A dispensing arm swings over a wafer bowl and ends 298 mm from its pivot. This part holds its pivot bearings in the deck. Datum: the deck's underside, on the pivot axis.

The deck is 3 mm stainless with a 38.3 mm hole and four countersunk M4 holes on a 48 mm circle. The shaft runs in two bearings 20 × 32 × 7; the upper one's top face must be at +46. Below hangs a 5 mm drive plate, also with four M4 holes on 48 mm and a 29 mm opening. A motor 48 mm high stands on that plate beside the pivot and must clear the deck.

The bowl's flange under the deck comes within 31 mm of the pivot axis. A hand may lean on the arm's end with 50 N. Above the deck, developer is wiped off daily. Thirty a year.

A leaning hand puts 50 × 0.298 = 15 N m on the pivot, so I want the bearings far apart. The motor already asks for more than 48 mm below the deck. I make the foot 60 mm long and put one bearing in each end of the part. Their centres are 99 mm apart, and the 15 N m becomes about 150 N on each.

The foot is 58 mm in diameter, 2 mm clear of the bowl's flange. Its top face bears on the deck from below and has four blind M4 threads; four more in the lower face take the drive plate. The column above is 38 mm, which leaves 3 mm of wall round the 32 mm bearing and fits closely in the deck.

Between the seats the bore is 29 mm, so each bearing has a shoulder. The post is turned from 304 bar, bored from both ends and polished.

The part in build123d (millimetres):

```python
"""Arm post. Its shoulder bears under the deck at z = 0; both bearings slide into H7 seats."""

import math
from build123d import *

G18 = 9.728  # pipe thread G1/8
PITCH = {3: 0.5, 4: 0.7, 5: 0.8, 6: 1, 8: 1, 12: 1, 20: 1, G18: 0.907}  # metric threads are fine from M8
BLIND_M4 = 9.5
DECK_Z = (932, 935)
ARM_POST_D, ARM_POST_TOP = 38, 978
ARM_FOOT, ARM_FOOT_BOLTS = (58, 60), 48  # under the deck
ARM_BEARING = (20, 32, 7)
ARM_THROAT = 29
CUT = Mode.SUBTRACT
UP = (0, 0, 1)
DOWN = (0, 0, -1)


def facing(way, x=0, y=0, z=0):
    """A place whose z axis points that way; on a wall, its y axis is up."""
    across = (1, 0, 0) if way[2] else Vector(UP).cross(Vector(way))
    return Location(Plane((x, y, z), across, way))


def polar(radius, angle):
    return radius * math.cos(math.radians(angle)), radius * math.sin(math.radians(angle))


def circle_of(diameter, count, start=45):
    return [polar(diameter / 2, start + 360 * k / count) for k in range(count)]


def rod(d, z0, z1, mode=Mode.ADD):
    with Locations((0, 0, (z0 + z1) / 2)):
        Cylinder(d / 2, abs(z1 - z0), mode=mode)


def holes(places, d, z0, z1):
    with Locations(*places):
        rod(d, z0, z1, CUT)


def drilled(places, d, depth):
    """Blind holes that end in the drill's point, entering against each place's z axis."""
    with Locations(*places):
        turned((0, 0), (0, -depth - 0.3 * d), (d, -depth), (d, 0), mode=CUT)


def tapped(places, m, depth):
    """Blind threads, drilled three pitches deeper."""
    drilled(places, m - PITCH[m], depth + 3 * PITCH[m])
    holes(places, m, -depth, 0)


def turned(*profile, mode=Mode.ADD):
    """Revolves (diameter, z) or (diameter, z, corner radius) about z."""
    with BuildSketch(Plane.XZ, mode=Mode.PRIVATE) as section:
        Polygon(*[(p[0] / 2, p[1]) for p in profile], align=None)
        for d, z, radius in (p for p in profile if len(p) > 2):
            fillet(section.vertices().sort_by_distance((d / 2, z, 0))[0], radius)
    add(Solid.revolve(section.sketch.face(), 360, Axis.Z), mode=mode)


(foot, h), (_, d, wide), top = ARM_FOOT, ARM_BEARING, ARM_POST_TOP - DECK_Z[0]
with BuildPart() as post:
    turned((d, 0.5 - h), (d + 0.6, -h), (foot - 1, -h), (foot, 0.5 - h), (foot, -0.5), (foot - 1, 0), (ARM_POST_D, 0), (ARM_POST_D, top - 0.5), (ARM_POST_D - 1, top),
           (d + 0.6, top), (d, top - 0.5), (d, top - wide), (ARM_THROAT, top - wide), (ARM_THROAT, wide - h), (d, wide - h))
    tapped([place for x, y in circle_of(ARM_FOOT_BOLTS, 4) for place in (Pos(x, y), facing(DOWN, x, y, -h))], 4, BLIND_M4)

result = post.part
```
